Guide rollers along the top rim of a towing vehicle keep it centred between a cart's rails. Each roller hangs under the rim on its own stud, and this part holds the stud. Datum: the underside of the rim's top plate, on the roller's axis.

- The plate is 4 mm steel. Its upper face is visible and must stay unbroken.
- The stud has an M8 thread, 11 mm long, and a shoulder of 18 mm that must seat 13 mm below the plate, square to it.
- The roller's middle lies 22 mm below. A cart that has to be shoved into line pushes there sideways with up to 490 N.
- The rim's side band stands 21 mm from the axis.
- Worn rollers are changed from below with a hexagon key.
- Dry indoor use; 720 a year.

The rim's plate is too thin for an M8 thread and may not be drilled through, so the thread needs a body of its own beneath it. I turn a plain round boss from S235 bar, 24 mm across and 13 long, and weld it under the plate.

Its length sets the roller's height. The 11 mm stud ends 2 mm short of the plate, so the shoulder always seats first. I tap right through, which is simpler than a blind thread; the plate closes the far end.

The diameter gives the 18 mm shoulder a full seat and leaves 9 mm to the side band for the weld. At the plate the side push makes 490 × 22 = 10.8 N m, which is 8 MPa in the boss.

Facing and tapping in one chucking keep the seat square to the thread. The lower edge has a chamfer of 0.5.

The model, in CadQuery:

```python
"""Roller boss. Origin: the lower face, where the stud's shoulder seats, on the roller's axis; the plate's underside, the brief's datum, is at z = 13."""

import cadquery as cq

HEIGHT = 300
DECK_T = 4
DECK_Z = HEIGHT - DECK_T
NOTCH_Z = 283

BOSS_D, BOSS_H = 24, DECK_Z - NOTCH_Z

boss = (
    cq.Workplane("XY")
    .circle(BOSS_D / 2)
    .extrude(BOSS_H)
    .faces("<Z")
    .edges()
    .chamfer(0.5)
    .faces(">Z")
    .workplane()
    .hole(8)
)

result = boss
```
